Two of these arms carry the lower half of a scissor car jack, so 200,000 are needed a year. From the foot pivot, a 10 mm pin, it is 170 mm to a 28 mm cross pin at the other end. The foot's cheeks are 48.8 mm apart inside. On the cross pin, the eyes of a narrower arm sit between this arm's walls and measure 38.6 mm over their faces; that arm, 36 mm wide, folds down into this one. A 14 mm screw crosses the middle of the cross pin. The opposite arm pivots 34 mm away, and both must turn through equal angles, from 5.5° to 83.5° above horizontal. Compression reaches 21 kN along the line of the pivots, with 19.6 kN on the jack and the arms at 28°, and each pivot hole has 0.3 mm of play. Roads are wet and salted.

A channel suits this arm: stiff in compression, and open on top for the screw and the folding arm. It is pressed from 3 mm S355MC, a cold-forming grade that takes the 2.5 mm bends, in a progressive die and powder coated.

Teeth at the foot end keep both arms at equal angles. They stand half a pitch apart on the two walls, so two like arms mesh and one die serves. They are set back 0.3 mm toward the eye, so that the pin takes the thrust once its play has closed.

Collars lengthen the pivot holes to 4.5 mm: 10.5 kN / (10 × 4.5 mm) = 233 MPa. Lower collars at the eyes leave 0.4 mm to the inner arm. The walls are 48 mm apart outside, with a rib in each and an edge turned in by 35° as stiffeners.

The web stops short of the eye. There the two walls alone carry 21 kN on about 150 mm², or 140 MPa, plus some bending. Two 7 mm holes hang the arm for coating.

CAD program (FreeCAD, mm):

```python
"""Lower arm."""

import math
import FreeCAD as App
import Part
from FreeCAD import Vector

ARM = 170  # pivot to trunnion
PLAY = 0.4  # between painted walls
PIN_D = 10
PIN_HOLE = 10.3
COLLAR_H = 1.5
ARM_T, ARM_BEND = 3, 2.5  # gauge for the rated load
LOWER_Y, UPPER_Y = 24, 18  # half widths
ARM_BACK, ARM_EDGE = -16, {LOWER_Y: 10.5, UPPER_Y: 13}
ARM_FOLD = ARM_BACK + ARM_T + ARM_BEND  # where a wall begins
WEB_FROM, WEB_TO, NOTCH_L = 6, {LOWER_Y: 147, UPPER_Y: 150}, 7
TONGUE_W, TONGUE_L = 17, 7
HANG_D, HANG_X = 7, {LOWER_Y: (36, 118), UPPER_Y: (36,)}
EYE_R, EYE_HOLE, EYE_TAPER = 22, 28.4, 138
EYE_COLLAR_H = (LOWER_Y - ARM_T - PLAY - UPPER_Y) / 2  # the collars of a lower and an upper eye face each other
RIB_X, RIB_L, RIB_W, RIB_H = 83, 115, 3, 1.5
LIP_X, LIP_ROOT, LIP_ANGLE, LIP_LEG = (22, 133), ARM_EDGE[LOWER_Y], 35, 3.1  # the lower arms' turned edge is a taller tab, short of teeth and eye
TOOTH_PITCH = 36
TOOTH = [(17.4, -2.5, 7), (21.1, 0, 1.7), (17.4, 2.5, 7), (11.4, 3.7, 1.9)]  # a stub tooth's corners and their radii: flank, tip, flank, root
TOOTH_SET = PIN_HOLE - PIN_D  # the teeth stand back toward the eye by the rivet's play in both its holes, so that they run free when the load has taken it up
TEETH = {-1: range(62, 207, TOOTH_PITCH), 1: range(80, 189, TOOTH_PITCH)}  # half a pitch apart on the two walls, so that like arms mesh
HEEL = {-1: [(-12, -10, 3)], 1: [(-18, -4.4, 1.3), (-18, -11, 2)]}  # when the jack is shut, a last tooth butts on the other arm's heel


def rounded(corners):
    """A closed outline from corners (x, y, radius), counter-clockwise."""
    points = [Vector(x, y, 0) for x, y, _ in corners]
    arcs = []
    for i, (_, _, r) in enumerate(corners):
        corner = points[i]
        back = (points[i - 1] - corner).normalize()
        ahead = (points[(i + 1) % len(points)] - corner).normalize()
        angle = back.getAngle(ahead) / 2
        reach = r / math.tan(angle)
        middle = corner + (back + ahead).normalize() * (r / math.sin(angle) - r)
        arcs.append((r, corner + back * reach, middle, corner + ahead * reach))

    edges = []
    last = arcs[-1][3]
    for r, start, middle, end in arcs:
        edges.append(Part.LineSegment(last, start).toShape())
        if r:
            edges.append(Part.Arc(start, middle, end).toShape())
        last = end
    return Part.Wire(edges)


def about_x(corners):
    return corners + [(x, -y, r) for x, y, r in corners[::-1]]


def turned(x, y, angle):
    c, s = math.cos(math.radians(angle)), math.sin(math.radians(angle))
    return x * c - y * s, x * s + y * c


def arm_wall(half, side):
    """An arm's wall: a toothed sector at the pivot, a round eye at the trunnion."""
    teeth = [(*turned(x, y, angle), r) for angle in TEETH[side] for x, y, r in TOOTH]
    teeth = [(x + TOOTH_SET, y, r) for x, y, r in teeth]
    edge, slit = ARM_EDGE[half], WEB_TO[half] + ARM_T + 0.5  # a relief at the end of the bend
    x, z = turned(0, EYE_R, math.degrees(math.asin((EYE_R - edge) / (ARM - EYE_TAPER))))
    corners = [(WEB_FROM, ARM_FOLD, 0), (slit, ARM_FOLD, 2.5), (slit, ARM_BACK, 1.3), (ARM - 8, ARM_BACK - 3, 0), (ARM + x, z, 0),
               (EYE_TAPER, edge, 20), (teeth[1][0] + 5, edge, 3), *teeth[1:-2], *HEEL[side]]
    # teeth and eye have a plain edge, without a turned rim
    face = Part.Face(rounded(corners))
    face.Placement = App.Placement(Vector(0, side * half, 0), App.Rotation(Vector(1, 0, 0), 90))
    wall = face.extrude(Vector(0, -side * ARM_T, 0))
    eye = Part.makeCylinder(EYE_R, ARM_T, Vector(ARM, side * half, 0), Vector(0, -side, 0))
    return wall.fuse(eye)


def arm_web(half):
    """The flat of an arm's back: a tongue at the pivot, a notch for the screw, holes to hang it by."""
    y, tongue, end = half - ARM_T - ARM_BEND, TONGUE_W / 2, WEB_TO[half]
    corners = about_x([(end - NOTCH_L, y - 3, 8), (end, y - 0.5, 0), (end, y, 0), (WEB_FROM, y, 0), (WEB_FROM, tongue, 3), (WEB_FROM - TONGUE_L, tongue, 3)])
    web = Part.Face(rounded(corners)).extrude(Vector(0, 0, ARM_T))
    for x in HANG_X[half]:
        web = web.cut(Part.makeCylinder(HANG_D / 2, ARM_T, Vector(x, 0, 0)))
    return web.translated(Vector(0, 0, ARM_BACK))


def wall_strip(x_from, x_to, y, z, side):
    """A wall's section at height z, drawn from the bend's axis at y."""
    middle = y + side * (ARM_BEND + ARM_T / 2)
    return Part.makePlane(x_to - x_from, ARM_T, Vector(x_from, middle - ARM_T / 2, z))


def rib_form(y, side):
    """A slot with sloping flanks that rises by RIB_H from y into the channel, on a straight foot."""
    r = RIB_W / 2 + RIB_H
    x_from, x_to = RIB_X - (RIB_L - RIB_W) / 2, RIB_X + (RIB_L - RIB_W) / 2
    foot, top = y + side * RIB_H, y - side * RIB_H
    a, b = Vector(x_from, foot, -r), Vector(x_to, foot, -r)
    c, d = Vector(x_to, foot, r), Vector(x_from, foot, r)
    outline = Part.Wire([
        Part.LineSegment(a, b).toShape(),
        Part.Arc(b, Vector(x_to + r, foot, 0), c).toShape(),
        Part.LineSegment(c, d).toShape(),
        Part.Arc(d, Vector(x_from - r, foot, 0), a).toShape(),
    ])
    form = Part.Face(outline).extrude(Vector(0, top - foot, 0))
    rim = [edge for edge in form.Edges if abs(edge.CenterOfMass.y - top) < 1e-6]
    return form.makeChamfer(RIB_H, rim)


half = LOWER_Y

bend = half - ARM_T - ARM_BEND
part = arm_web(half)
for side in (-1, 1):
    outer = side * half
    inward = Vector(0, -side, 0)  # looks into the channel
    y = side * bend
    part = part.fuse(arm_wall(half, side))
    fold = wall_strip(WEB_FROM, WEB_TO[half], y, ARM_FOLD, side)
    part = part.fuse(fold.revolve(Vector(0, y, ARM_FOLD), Vector(-side, 0, 0), 90))

    # rib
    rib, groove = [rib_form(outer - side * depth, side) for depth in (ARM_T, 0)]
    part = part.fuse(rib).cut(groove)

    # holes with collars
    for x, hole, high in ((0, PIN_HOLE, COLLAR_H), (ARM, EYE_HOLE, EYE_COLLAR_H)):
        centre = Vector(x, outer, 0)
        part = part.fuse(Part.makeCylinder((hole + ARM_T) / 2, ARM_T + high, centre, inward))
        part = part.cut(Part.makeCylinder(hole / 2, ARM_T + high, centre, inward))

    # turned edge
    root, axis = Vector(0, y, LIP_ROOT), Vector(side, 0, 0)
    strip = wall_strip(*LIP_X, y, LIP_ROOT, side)
    lip = strip.revolve(root, axis, LIP_ANGLE)
    leg = strip.extrude(Vector(0, 0, LIP_LEG)).rotated(root, axis, LIP_ANGLE)
    part = part.fuse(lip).fuse(leg)

result = part.removeSplitter()
Part.show(result)
```
